Gravity must not move a meter's pointer, so its moving system is balanced by small weights on three arms, one on the tail and one on each side. The arms are flat aluminium, 0.8 x 0.2 mm, with pointed ends; the tail ends 9 mm from the axis and the side arms at 6 mm. On the tail, one weight has to cancel the pointer's 68 mg·mm and leave room to slide either way. A winding and a hairspring lie 1.0 mm below and above the arms' mid-plane. The weights slide on at balancing, are fixed with lacquer, and work close to a magnet. Three per meter makes 90,000 a year.

The weight must be non-magnetic, tiny and easy to slide, so it is a close coil of 0.3 mm phosphor bronze wire. Coiling needs no drilling of sub-millimetre holes and wastes almost nothing.

The bore is 0.9 mm. The arm measures 0.825 mm across its corners, so the coil slides with 0.075 mm of play and only the wet lacquer drags. A tighter coil would need force, which could bend the arm or harm the pivots.

Outside, the coil is 1.5 mm across, which leaves 0.25 mm to both hairspring and winding. Five turns at 0.32 mm pitch are 1.9 mm long and weigh about 11.8 mg: 18.9 mm of wire x 0.071 mm² x 8.8 mg/mm³. On the tail that balances 68 mg·mm at 5.8 mm from the axis, with about 2 mm of arm left outside it for trimming.

CAD program (CadQuery, mm):

```python
"""Balance weight."""

import math

import cadquery as cq

WEIGHT_WIRE, WEIGHT_BORE, WEIGHT_PITCH, WEIGHT_TURNS = 0.3, 0.9, 0.32, 5  # coils that slip over the arms, and are held by lacquer
WEIGHT_R, WEIGHT_L = (WEIGHT_BORE + WEIGHT_WIRE) / 2, WEIGHT_TURNS * WEIGHT_PITCH

path = cq.Wire.makeHelix(WEIGHT_PITCH, WEIGHT_L, WEIGHT_R)
start = cq.Plane(
    origin=(WEIGHT_R, 0, 0),
    xDir=(1, 0, 0),
    normal=(0, 2 * math.pi * WEIGHT_R, WEIGHT_PITCH),
)
weight = cq.Workplane(start).circle(WEIGHT_WIRE / 2).sweep(path, isFrenet=True)

result = weight
```
